Each side of a spraying drone stands on one skid that joins a front and a rear leg socket and carries two feet. With the ground below the front socket's top as datum, that top is 479 mm up and the rear one 571 mm up and 596 mm further back; both sockets have 25.5 mm bores, 50 mm deep, that end 14 mm below the top and take an M5 cross bolt 46 mm below it, leaning about 10° forward and 18° backward. The feet clamp a 25.4 mm round with its centre 18 mm up, 34 and 652 mm back, crossbars clamp the legs 230 mm up, the whole skid splays 6.5°, each leg takes 660 N in a hard landing on rough ground, and 60,000 are needed a year.

Sockets and feet all grip a 25.4 mm round, so one continuous tube can be both legs and runner, without joints to crack or corrode. I choose 6061 with a 1.6 mm wall.

In front the leg reaches about 95 mm ahead of the foot, so 660 N gives at most 63 N m. The tube's section modulus is 670 mm³: 94 MPa, against some 275 MPa yield in the T6 state.

All eight bends lie in one plane and share a 55 mm radius, so the bender never changes tools and only flips the tube over for the two bends that turn the other way. A flat loop also fits either side of the drone. At little more than twice the diameter, that radius would risk cracks in hardened tube, so it is bent in the softer T4 state and aged to T6 afterwards.

Between the feet the tube rises to 97 mm. Stones and stubble then pass under it, and only the feet touch the ground.

The part in build123d (millimetres):

```python
"""Leg loop. It lies in its own plane: the origin is the front socket's top, x runs toward the tail, 9 degrees below level, and y runs up.
LEG_CORNERS is measured from the ground and from the drone's middle, 284 mm behind that top. The cross frames carry the leg sockets."""

from functools import cache
from math import radians, tan
from build123d import *

FRAME_Z, FRAME_RISE = 558, 10  # middle of the side beams, which rise toward the tail
HINGE_Y = 284
HINGE_BACK = 9
DRAFT = 1
ADD = Mode.ADD
CUT = Mode.SUBTRACT
X = Vector(1, 0, 0)
Z = Vector(0, 0, 1)
ENDS = ("front", "rear")
FRAME = Pos(0, 0, FRAME_Z) * Rot(FRAME_RISE, 0, 0)
BEAM_ANGLE = FRAME_RISE + HINGE_BACK
CROSS = {end: FRAME * Rot(turn, 0, 0) * Pos(0, -HINGE_Y, 0) * Rot(-BEAM_ANGLE, 0, 0) for end, turn in zip(ENDS, (0, 180))}


def slope(angle):
    return tan(radians(angle))


def point(place, *at):
    return (place * Pos(*at)).position


def outline(corners):
    """A sketch through corners (x, y) or (x, y, radius)."""
    if sum(a[0] * b[1] - a[1] * b[0] for a, b in zip(corners, corners[1:] + corners[:1])) < 0:
        corners = corners[::-1]
    with BuildSketch() as sketch:
        Polygon(*[c[:2] for c in corners], align=None)
        for radius in sorted({c[2] for c in corners if c[2:] and c[2]}):
            fillet([sketch.vertices().sort_by_distance((*c[:2], 0))[0] for c in corners if c[2:] == (radius,)], radius)
    return sketch.sketch


def turned(corners, on=Plane.XY, mode=ADD):
    """A section (r, z) revolved about the plane's normal."""
    with BuildPart() as ring:
        revolve(Plane.XZ * outline(corners), Axis.Z)
    add(on.location * ring.part, mode=mode)


def post(x, y, d, z0, z1, on=Plane.XY, taper=DRAFT, mode=ADD):
    """A round boss or cored hole, d across at z0."""
    turned([(0, z0), (d / 2, z0), (d / 2 - abs(z1 - z0) * slope(taper), z1), (0, z1)], Plane(on.location * Pos(x, y)), mode)


def hole(x, y, d, z0, z1, on=Plane.XY):
    post(x, y, d, z0, z1, on, 0, CUT)


def piped(corners, radius, d, on=Plane.XY, mode=ADD):
    """A round section swept along straights and bends of one radius."""
    with BuildPart() as pipe:
        with BuildLine() as path:
            FilletPolyline(*corners, radius=radius)
        with BuildSketch(Plane(corners[0], x_dir=Z, z_dir=Vector(corners[1]) - Vector(corners[0]))):
            Circle(d / 2)
        sweep(path=path.wire())
    add(on.location * pipe.part, mode=mode)


CROSS_END = 196
LEG_SPLAY = 6.5
LEG_X = 167
LEG_SHELF = 37


def cross_half_height(x):
    """The flanges lean by the legs' splay, so the leg sockets stand square on them."""
    return 26.5 + (CROSS_END - max(abs(x), 110)) * slope(LEG_SPLAY)


def leg_plane(side):
    """The plane of a leg loop: its origin on the front seat, x toward the tail, y up."""
    return CROSS["front"] * Pos(side * LEG_X, 0, -cross_half_height(LEG_X)) * Rot(0, -side * LEG_SPLAY, 0) * Plane.YZ.location


def leg_seat(end, side):
    """The middle of a leg socket's seat and the way into the cross frame, in that frame's coordinates."""
    if end == "front":
        return Vector(side * LEG_X, 0, -cross_half_height(LEG_X)), Z.rotate(Axis.Y, -side * LEG_SPLAY)
    flank = Axis((0, -LEG_SHELF, REAR_SEAT_Z), X.rotate(Axis.Y, side * LEG_SPLAY))
    return Plane(CROSS["rear"].inverse() * leg_plane(side)).intersect(flank), -Z.rotate(Axis.Y, side * LEG_SPLAY)


REAR_SEAT_Z = 26.5 + CROSS_END * slope(LEG_SPLAY) - 1
LEG_D = 25.4
LEG_WALL = 1.6
LEG_BEND = 55
FOOT_Z = 18
LEG_CORNERS = [(-345, 150), (-322, FOOT_Z), (-205, FOOT_Z), (-95, 97), (220, 97), (322, FOOT_Z), (440, FOOT_Z), (452, 150)]  # y, z
LEG_TOP = 14
LEG_BOLT = 46


@cache
def leg_points():
    """Seat, corners and seat of a loop, in its plane."""
    plane = Plane(leg_plane(1))
    spots = [plane.intersect(Axis((0, y, z), X)) for y, z in LEG_CORNERS] + [point(CROSS["rear"], leg_seat("rear", 1)[0])]
    return [Vector()] + [Vector(*tuple(plane.to_local_coords(p))[:2]) for p in spots]


def leg_top(end):
    """In the loop's plane: origin on the seat, z up the leg, x across the plane."""
    seat, knee = leg_points()[:2] if end == "front" else leg_points()[:-3:-1]
    return Plane(seat, x_dir=Z, z_dir=seat - knee).location


def leg_path():
    return [point(leg_top("front"), Z * -LEG_TOP), *leg_points()[1:-1], point(leg_top("rear"), Z * -LEG_TOP)]


with BuildPart() as part:
    piped(leg_path(), LEG_BEND, LEG_D)
    piped(leg_path(), LEG_BEND, LEG_D - 2 * LEG_WALL, mode=CUT)
    for end in ENDS:
        at = point(leg_top(end), Z * -LEG_BOLT)
        hole(at.X, at.Y, 5.1, -LEG_D, LEG_D)

result = part.part
```
